- Job: send the light that leaves a small oil flame rearward back toward the lens in front.
- Datum: the flame's centre, on the lens axis.
- Rear wall: 0.4 mm sheet, its inner face 20.6 mm behind the flame. A round dome in it, 30 mm across and centred 4 mm above the flame's height, bulges 3 mm outward. The wall has two upright slots, 1.4 x 6.5 mm, centred 20.6 mm to each side at flame height.
- On the wall's outside, a recess 0.4 mm deep runs inward from each slot. A bracket plate later covers it.
- Side walls: 24.2 mm from the axis.
- Burner: its cap is 19.5 mm below the flame and reaches 10.3 mm behind it.
- Heat and soot from an 85 W flame; wiped clean by hand.
- Carries only its own weight and road shocks.
- 50,000 a year.

A mirror close behind a flame does best to return the light through the flame, and a sphere centred on it does so. The radius is 19.5 mm, which leaves 0.9 mm between the dish and the plane of the rear wall's flat part; the dome behind the dish widens the gap to about 3.5 mm. The dish spans 49 degrees to each side of the axis, so it catches (1 - cos 49°) / 2, about a sixth of all the light.

It is drawn from ductile 0.4 mm brass, nickel-plated in front and japanned behind. The rim is 34 mm across. Its lower edge is 17 mm below the flame and clears the burner's cap by 2.5 mm.

Two ears, 9 mm wide, are wiped down from the same blank. Their shoulders stand on the wall above and below the slots and so set the distance to the flame. The 4 mm tabs go through and are bent inward into the recesses. There is no solder to soften beside the flame.

The model, in CadQuery:

```python
"""Reflector. The shoulders of its ears stand on the rear wall, and their tabs are clinched inward through its slots.

The origin is on the lens axis, in the middle of the rim's sheet, 12.4 mm behind the flame; z points to the lens.
"""

from math import asin, cos, sin
import cadquery as cq

T = 0.4
DRAW_R = 1.0
TAB_W, TAB_L = 4, 1.6  # clinched tabs
BODY_D = 42
MID_Y = BODY_D / 2
SLOT_X = 20.6
SLOT_W = 1.4
REFLECTOR_D, REFLECTOR_R, REFLECTOR_RIM, EAR_W = 34, 19.5, 1.5, 9  # centred on the flame, and sends its light back through it

BEND_X = REFLECTOR_D / 2 - REFLECTOR_RIM
DISH_SLOPE = asin(BEND_X / (REFLECTOR_R + DRAW_R))
DISH_Z = -(REFLECTOR_R + DRAW_R) * (1 - cos(DISH_SLOPE))
REFLECTOR_Y, EAR_X = MID_Y - REFLECTOR_R - DISH_Z, SLOT_X - SLOT_W / 2 + T
EAR_DEPTH = REFLECTOR_Y - T


def on_bend(radius, angle):
    """A point of the bend between the rim and the bowl."""
    return BEND_X - radius * sin(angle), -DRAW_R + radius * cos(angle)


def on_bowl(radius, angle):
    """A point of the bowl, at an angle from its lowest point."""
    return radius * sin(angle), DISH_Z + REFLECTOR_R - radius * cos(angle)


def ear_block(length, height, radius):
    """A block that stands on the ends of the ears, with its upper corners rounded."""
    return (
        cq.Workplane("XY", origin=(0, 0, -EAR_DEPTH))
        .box(length, EAR_W, height, centered=(True, True, False))
        .edges("|Y and >Z")
        .fillet(radius)
    )


ears = ear_block(2 * EAR_X + T, EAR_DEPTH + T / 2, DRAW_R + T / 2).cut(
    ear_block(2 * EAR_X - T, EAR_DEPTH - T / 2, DRAW_R - T / 2)
)

# A tab that passes down through a sheet and is bent over toward -x.
tab = (
    cq.Workplane("XZ", origin=(EAR_X, 0, 2 * T - REFLECTOR_Y))
    .moveTo(T / 2, 0)
    .lineTo(T / 2, -T / 2)
    .tangentArcPoint((-T, -2 * T), relative=False)
    .lineTo(-T - TAB_L, -2 * T)
    .lineTo(-T - TAB_L, -T)
    .lineTo(-T, -T)
    .tangentArcPoint((-T / 2, -T / 2), relative=False)
    .lineTo(-T / 2, 0)
    .close()
    .extrude(TAB_W / 2, both=True)
)

opening = (
    cq.Workplane("XY")
    .circle((REFLECTOR_D - REFLECTOR_RIM) / 2)
    .extrude(2 * REFLECTOR_Y, both=True)
)

dish = (
    cq.Workplane("XZ")
    .moveTo(REFLECTOR_D / 2, T / 2)
    .lineTo(BEND_X, T / 2)
    .threePointArc(on_bend(DRAW_R + T / 2, DISH_SLOPE / 2), on_bend(DRAW_R + T / 2, DISH_SLOPE))
    .threePointArc(on_bowl(REFLECTOR_R - T / 2, DISH_SLOPE / 2), on_bowl(REFLECTOR_R - T / 2, 0))
    .lineTo(*on_bowl(REFLECTOR_R + T / 2, 0))
    .threePointArc(on_bowl(REFLECTOR_R + T / 2, DISH_SLOPE / 2), on_bowl(REFLECTOR_R + T / 2, DISH_SLOPE))
    .threePointArc(on_bend(DRAW_R - T / 2, DISH_SLOPE / 2), on_bend(DRAW_R - T / 2, 0))
    .lineTo(REFLECTOR_D / 2, -T / 2)
    .close()
    .revolve(360, (0, 0, 0), (0, 1, 0))
)

result = ears.union(tab).union(tab.mirror("YZ")).cut(opening).union(dish)
```
